- Connects a hand lever to the contact shaft of a 220 V switch; must not conduct.
- Datum: the contact shaft's axis. The lever's axis lies 22.4 mm in front, at the same height.
- Pins: both 3 mm. One stands 11 mm above the shaft and swings 15° each way; the other stands 13.7 mm above the lever's axis and swings 12° each way, in the same sense.
- Force: up to 50 N, push or pull, if the contacts jam.
- Room in thickness: 1.8 mm, between the case wall and the two cranks.
- On its way it passes a wall 14.8 mm in front of the shaft, through an opening from 8.3 to 16.4 mm high.
- Rings of 10.8 mm round the shaft and 8.4 mm round the lever's axis lie in the same layer.
- Yearly need: 100,000.

A stamped steel strip would be stronger, but it would lead from the poles toward the handle. Glass-filled PBT insulates and is strong enough for 50 N.

- The pins are 22.6 mm apart at both ends of travel, so that is the distance between holes.
- Thickness is 1.5 mm, which leaves 0.3 mm of the room as side play.
- Width is 6 mm with round ends. In the wall's opening the link then spans about 9.1 to 15.9 mm, and it passes above both rings.
- The holes are 3.15 mm for free turning. Beside each hole 2 x 1.43 x 1.5 = 4.3 mm² remains, so a 50 N pull gives 12 MPa.
- In push, a strip of this section buckles at about 300 N with pinned ends, six times the load.
- The shape is flat and the same from both sides, so it needs neither slides nor orientation.

CAD program (FreeCAD, mm):

```python
"""Link, drawn flat. The origin is the middle of the hole for the shaft's pin, and x runs to the other hole.
AXIS and PIVOT are the depths of the shaft and of the lever's axis from the back of the case."""

import FreeCAD as App
import Part
from FreeCAD import Vector
from math import radians, sin

STEP_FACE = 32.4
FACE = 58.4
BAR_T = 2
BAR_DEPTH = 16.8
SOURCE_1 = (FACE - BAR_DEPTH, 41.1, 1)
SOURCE_2 = (STEP_FACE - BAR_DEPTH, 53.4, 1)
AXIS = (SOURCE_1[0] + SOURCE_2[0] + BAR_T) / 2
SWING = 15  # each way from dead centre
POST = 3
PIVOT = 52
THROW = 12
LINK_R = 11
LINK_T = 1.5
HANDLE_R = LINK_R * sin(radians(SWING)) / sin(radians(THROW))
ROTOR = App.Placement(Vector(AXIS, 0, 0), App.Rotation(Vector(0, 0, 1), -SWING))
HANDLE = App.Placement(Vector(PIVOT, 0, 0), App.Rotation(Vector(0, 0, 1), -THROW))
LINK_FROM, LINK_TO = ROTOR.multVec(Vector(0, LINK_R, 0)), HANDLE.multVec(Vector(0, HANDLE_R, 0))


def discs(points, d):
    """Sketches a circle at each point."""
    return [Part.Face(Part.Wire(Part.makeCircle(d / 2, Vector(x, y, 0)))) for x, y in points]


LINK_L = (LINK_TO - LINK_FROM).Length

r = (POST + 3) / 2
outline = Part.Wire([
    Part.LineSegment(Vector(0, -r, 0), Vector(LINK_L, -r, 0)).toShape(),
    Part.Arc(Vector(LINK_L, -r, 0), Vector(LINK_L + r, 0, 0), Vector(LINK_L, r, 0)).toShape(),
    Part.LineSegment(Vector(LINK_L, r, 0), Vector(0, r, 0)).toShape(),
    Part.Arc(Vector(0, r, 0), Vector(-r, 0, 0), Vector(0, -r, 0)).toShape(),
])
profile = Part.Face(outline).cut(discs([(0, 0), (LINK_L, 0)], POST + 0.15))
link = profile.extrude(Vector(0, 0, LINK_T))

result = link
Part.show(result)
```
